- Behind this cover lie the sensor, signal and hoist cables of a purge cabinet. A fitter removes it now and then, working at chest height.
- Datum: bottom edge of the frame's header rail, centre of the width.
- Frame of 38.1 mm square tube, all rear faces flush: header rail centred 19 mm up, top rail centred 448 mm up, posts centred at x ±329.7.
- The roof's rear lip covers the top rail down to 448.5 mm up.
- The side skins' inner faces are at x ±348.8.
- A door below has its top edge 2 mm under the datum and must open with the cover in place.
- The cover carries no load. It is wiped down in a clean room.
- Mass high on the cabinet counts against tipping: 1.5 kg at most.
- Yearly need: 30.

The cover sits high on a cabinet that must not tip, and one person holds it while undoing the screws, so it should be light. It measures 695.6 x 446.6 mm, or 0.311 m². In 1.52 mm 5052 aluminium it weighs 0.311 x 1.52 x 2.68 = 1.3 kg; 1.21 mm steel would come to about 3 kg.

Tubes back all four edges, so it stays a flat laser-cut sheet with a powder coat. The gaps to the roof's lip and to both side skins are 1 mm. The lower edge stands 1 mm above the datum, which leaves 3 mm over the door.

Ten M5 screws hold it: two in each rail and three in each post, as the posts run past the rails' ends. The middle one in each post is about halfway up the cover. The upper row is 9.5 mm from the edge, since the roof's lip takes the rest of that rail. The 6.5 mm holes allow 0.75 mm each way for a frame that was welded.

CAD program (FreeCAD, mm):

```python
"""Rear cover, drawn flat: x from the centre of the width, y up from the cover's lower edge, which is 1 mm above the datum.

The constants and screw places in Z are heights over the floor.
"""

import FreeCAD as App
import Part
from FreeCAD import Vector

BOTH = (-1, 1)

SHEET = 1.21
LIGHT = 1.52
TUBE = 38.1
WIDE = {4: 5.3, 5: 6.5}  # clearance holes, by thread, where a sheet meets the welded frame
WIDTH = 700
SEAM = 1
SIDE_X = WIDTH / 2
CAP_SEAM_Z = 1348
FRAME_X = SIDE_X - SHEET
POST_X = FRAME_X - TUBE / 2
HEADER_Z = 919
SEAM_ROW = (-321, -111, 111, 321)
SEAM_OFFSET = 10
REAR_COVER_Z = HEADER_Z - TUBE / 2 + SEAM
REAR_SCREWS = [(x, z) for z in (HEADER_Z, CAP_SEAM_Z - SEAM_OFFSET) for x in SEAM_ROW] + [(s * POST_X, 1130) for s in BOTH]

cover = Part.makeBox(
    2 * (FRAME_X - SEAM),
    CAP_SEAM_Z - SEAM / 2 - REAR_COVER_Z,
    LIGHT,
    Vector(SEAM - FRAME_X, 0, 0),
)
corners = [e for e in cover.Edges if abs(e.CenterOfMass.z - LIGHT / 2) < 1e-6]
cover = cover.makeFillet(1, corners)

holes = [Part.makeCylinder(WIDE[5] / 2, LIGHT, Vector(x, z - REAR_COVER_Z, 0)) for x, z in REAR_SCREWS]

result = cover.cut(holes)
Part.show(result)
```
